Link a crank at a robot's shoulder to the tail of its forearm, so that both always turn alike.
- Pivot distance: 148 mm, equal to the upper arm beside it.
- Each end takes a flanged ball bearing, 4 x 9 x 4 mm, flange 10.3 x 1 mm.
- The crank clamps its bearing's inner ring from one side of the rod, the forearm's pin clamps the other from the opposite side. Those two clamping faces are 4 mm apart. Each screw comes from the side away from its clamping face.
- Load: 67 N, pull in normal work, push if the arm is driven into the desk.
- Room: at full stretch the upper arm's edge lies 8.4 mm from the rod's centre line at the forearm end, and 6.8 mm near the shoulder.
- Dry indoor use, 2,000 pieces a year.

A flat strip is enough if it doesn't buckle. At 10.5 x 2 mm and 148 mm long it buckles at π² x 70,000 x 7 / 148² = 220 N, over three times the 67 N push. In tension the weakest place is across a bearing seat: 67 / (2 x 7.5) = 4.5 MPa.

The rod is laser-cut from 5052-H32. Both seats are reamed to 8.99 mm in one jig, since the distance between them must match the upper arm. The 2 mm plate sits midway in the 4 mm between the clamping faces, with 1 mm of bearing on each side.

The eyes are 16.5 mm across, which leaves 3.75 mm of wall and stays inside the 8.4 mm at the forearm end. The bar between them is only 5.25 mm to each side, clear of the arm's wider shoulder end. The seats have their lead-ins on opposite faces, so each bearing goes in from its screw's side.

The part in FreeCAD (millimetres):

```python
"""Drive rod."""

import math

import FreeCAD as App
import Part
from FreeCAD import Vector

SHEET = 2  # the plate's thickness
LEAD_IN = 0.3
PRESS = 0.01  # a bearing in its N7 seat
PIVOT_BEARING = (4, 9, 4, 10.3, 1, 5.6, 7.9)  # F684ZZ
PIVOT_SEAT = PIVOT_BEARING[1] - PRESS
UPPER_L = 148
ROD_W, ROD_EYE_D = 10.5, 16.5
FILLET_R = 2


def rod_blank(length):
    eye_r = ROD_EYE_D / 2
    # the fillet between the eye at the origin and the rod's upper side
    y = ROD_W / 2 + FILLET_R
    x = math.sqrt((eye_r + FILLET_R) ** 2 - y**2)
    center = Vector(x, y, 0)
    on_eye = center * (eye_r / (eye_r + FILLET_R))
    on_side = Vector(x, ROD_W / 2, 0)
    middle = center + (on_eye + on_side - center * 2).normalize() * FILLET_R

    def left(p, side):
        return Vector(p.x, side * p.y, 0)

    def right(p, side):
        return Vector(length - p.x, side * p.y, 0)

    edges = [
        Part.LineSegment(left(on_side, 1), right(on_side, 1)),
        Part.Arc(right(on_side, 1), right(middle, 1), right(on_eye, 1)),
        Part.Arc(right(on_eye, 1), Vector(length + eye_r, 0, 0), right(on_eye, -1)),
        Part.Arc(right(on_eye, -1), right(middle, -1), right(on_side, -1)),
        Part.LineSegment(right(on_side, -1), left(on_side, -1)),
        Part.Arc(left(on_side, -1), left(middle, -1), left(on_eye, -1)),
        Part.Arc(left(on_eye, -1), Vector(-eye_r, 0, 0), left(on_eye, 1)),
        Part.Arc(left(on_eye, 1), left(middle, 1), left(on_side, 1)),
    ]
    return Part.Face(Part.Wire([e.toShape() for e in edges]))


length = UPPER_L

piece = rod_blank(length).extrude(Vector(0, 0, SHEET))
# the seats' lead-ins are on opposite faces
for start, direction in (
    (Vector(0, 0, 0), Vector(0, 0, 1)),
    (Vector(length, 0, SHEET), Vector(0, 0, -1)),
):
    piece = piece.cut(Part.makeCylinder(PIVOT_SEAT / 2, SHEET, start, direction))
    piece = piece.cut(
        Part.makeCone(PIVOT_SEAT / 2 + LEAD_IN, PIVOT_SEAT / 2, LEAD_IN, start, direction)
    )

result = piece
Part.show(result)
```
